A 24 V brake magnet needs a former on which its coil is wound before it goes into the iron.

- The coil has 1,100 turns of 0.3 mm wire, about 0.34 mm over the enamel.
- It goes into a ring-shaped groove in the magnet: 35 mm inside diameter, 53 mm outside diameter, 22 mm deep, open at the pole face. A notch 7 mm wide, for the tube of the motor's phase wires, also opens the groove's outer wall over its whole depth.
- Resin is then poured round coil and former. It must flow down the outside and cover the top, and nothing may stand above the pole face.
- The leads leave at the pole-face end, through a slot in the outer wall. The start of the winding has to get there from the innermost layer without crossing the turns.
- The coil runs at up to 120 °C and is insulated from the iron by the former.
- Yearly need: 10,000.

Copper room decides this part, so its walls are as thin as moulding sensibly allows. PBT-GF30 V0 insulates, stands 120 °C and fills walls of about 0.9 mm.

The bore is 35.2 mm at the pole-face end, an easy fit on the 35 mm iron, and opens slightly toward the other end so that the mould core draws out. The cheeks are 52 mm across, which leaves 0.5 mm all round for resin. The length is 21 mm in the 22 mm groove, so resin can cover the top. Until the resin sets, a dam must close the notch flush with the groove's wall, and a plug the slot for the leads.

Two mould jaws open sideways. The cheeks therefore taper from 1.4 mm at the core to 0.9 mm at the rim, which also stiffens them against the winding.

The room left is 7.35 mm deep and about 18.5 mm long, or 136 mm². Laid square, the turns need 1,100 × 0.34² = 127 mm².

A slit through one cheek, from core to rim, brings out the start of the winding clear of the turns.

The part in FreeCAD (millimetres):

```python
"""Brake bobbin."""

import FreeCAD as App
import Part
from FreeCAD import Vector

COIL_RADII = (17.5, 26.5)
BOBBIN_WALL = 0.9
BOBBIN_L = 21
POTTING_T = 0.5


def half_section(corners):
    """Half a section, (radius, z), to revolve about Z."""
    points = [Vector(r, 0, z) for r, z in corners]
    return Part.Face(Part.makePolygon(points + points[:1]))


def bobbin_room():
    """The section of the winding and its tape between the bobbin's tapered cheeks."""
    core, rim = COIL_RADII[0] + 0.1 + BOBBIN_WALL + 0.15, COIL_RADII[1] - POTTING_T
    return [(core, BOBBIN_WALL + 0.5), (rim, BOBBIN_WALL + 0.2), (rim, BOBBIN_L - BOBBIN_WALL - 0.2), (core, BOBBIN_L - BOBBIN_WALL - 0.5)]


bore, (inner_back, outer_back, outer_front, inner_front) = COIL_RADII[0] + 0.1, bobbin_room()
core, rim = inner_front[0], outer_front[0]
section = half_section([(bore + 0.15, 0), (rim, 0.2), outer_back, inner_back, inner_front, outer_front, (rim, BOBBIN_L - 0.2), (bore, BOBBIN_L)])
bobbin = Part.makeSolid(section.revolve(Vector(0, 0, 0), Vector(0, 0, 1), 360))

# a slit in the cheek brings the start of the winding out
slit_z = BOBBIN_L - 2 * BOBBIN_WALL
corners = [(core + 0.1, -0.6), (rim + 1, -0.9), (rim + 1, 0.9), (core + 0.1, 0.6)]
points = [Vector(x, y, slit_z) for x, y in corners]
slit = Part.Face(Part.makePolygon(points + points[:1])).extrude(Vector(0, 0, 2 * BOBBIN_WALL))

result = bobbin.cut(slit)
Part.show(result)
```
